In a tool for moving day-old bee larvae, this strip slides down the wall of a 5.2 mm worker cell, curls along its floor and lifts the larva with its jelly. Measured from the grip's front face, its root sits in a slot 6 mm deep that narrows from 2.6 to 2.2 mm wide and from 0.45 to 0.19 mm high, its floor sloping 2.5°; outside, a 3 mm wide pusher slides along the underside from 19 to 25 mm, lifting the strip 0.5 to 0.8 mm, and a cap leaves a 3.9 mm bore for 25.5 mm. It must spring straight, bear water and alcohol, and be replaceable; 300,000 are needed a year from a shop whose dies cut only plain, untapered stock and whose grinder makes only one straight bevel.

The tip must bend to about 2.6 mm radius and recover, while the rest stays stiff enough to keep it on the pusher. PET film does both if its thickness changes. At 0.06 mm the strain is 0.03/2.6, or 1.2%; at the full 0.5 mm it would be nearly 10%.

I keep 0.5 mm for the first 12 mm, taper over 8 mm and leave the last 5 mm thin. A single ground bevel would be too thick behind the tip, so the blanks are die-cut and then milled on a vacuum nest. All thinning is on the back. The underside stays flat, both to lie on the nest and to be wiped.

It stands 25 mm out, to where the pusher stops, and its corners are rounded at 1.2 mm. The root is 5 mm long and 0.05 mm thicker than the slot all along, so it wedges by friction, with 1 mm left to draw tight, and pulls out for renewal.

CAD program (OpenSCAD, mm):

```openscad
// Tongue. Origin: on its flat wiping face, where it leaves the grip.

$fn = 96;

SLOT_L = 6;  // the tongue's slot
SLOT_W = 2.2;  // and its width at the floor
TONGUE_L = 25;
TONGUE_T = 0.5;
TONGUE_LEAN = 2.5;
TONGUE_W = 2.6;
TIP_R = 1.2;
STIFF_L = 12;  // at full thickness, so that it presses on the pusher's lip
TIP_L = 5;  // the thin end, which curls along a cell's floor
TIP_T = 0.06;
ROOT_L = 5;  // self-locking wedge, which draws tight short of the slot's floor and pulls out for renewal
LEAN = tan(TONGUE_LEAN);
ROOT_RISE = ROOT_L * LEAN;

// The blank's outline, with a rounded tip and a tapered root
module tongue_outline(root = ROOT_L) {
    root_w = TONGUE_W - (TONGUE_W - SLOT_W) * root / SLOT_L;
    hull() {
        for (side = [-1, 1])
            translate([TIP_R - TONGUE_L, side * (TONGUE_W / 2 - TIP_R)])
                circle(r = TIP_R);
        polygon([
            [0, -TONGUE_W / 2], [root, -root_w / 2],
            [root, root_w / 2], [0, TONGUE_W / 2],
        ]);
    }
}

module blank() {
    linear_extrude(height = TONGUE_T)
        tongue_outline();
}

// The back is thinned toward the tip and toward the root
module profile() {
    rotate([90, 0, 0])
        linear_extrude(height = 2 * TONGUE_W, center = true)
            polygon([
                [-TONGUE_L, 0], [ROOT_L, 0], [ROOT_L, TONGUE_T - ROOT_RISE], [0, TONGUE_T], [-STIFF_L, TONGUE_T],
                [TIP_L - TONGUE_L, TIP_T], [-TONGUE_L, TIP_T],
            ]);
}

intersection() {
    blank();
    profile();
}
```
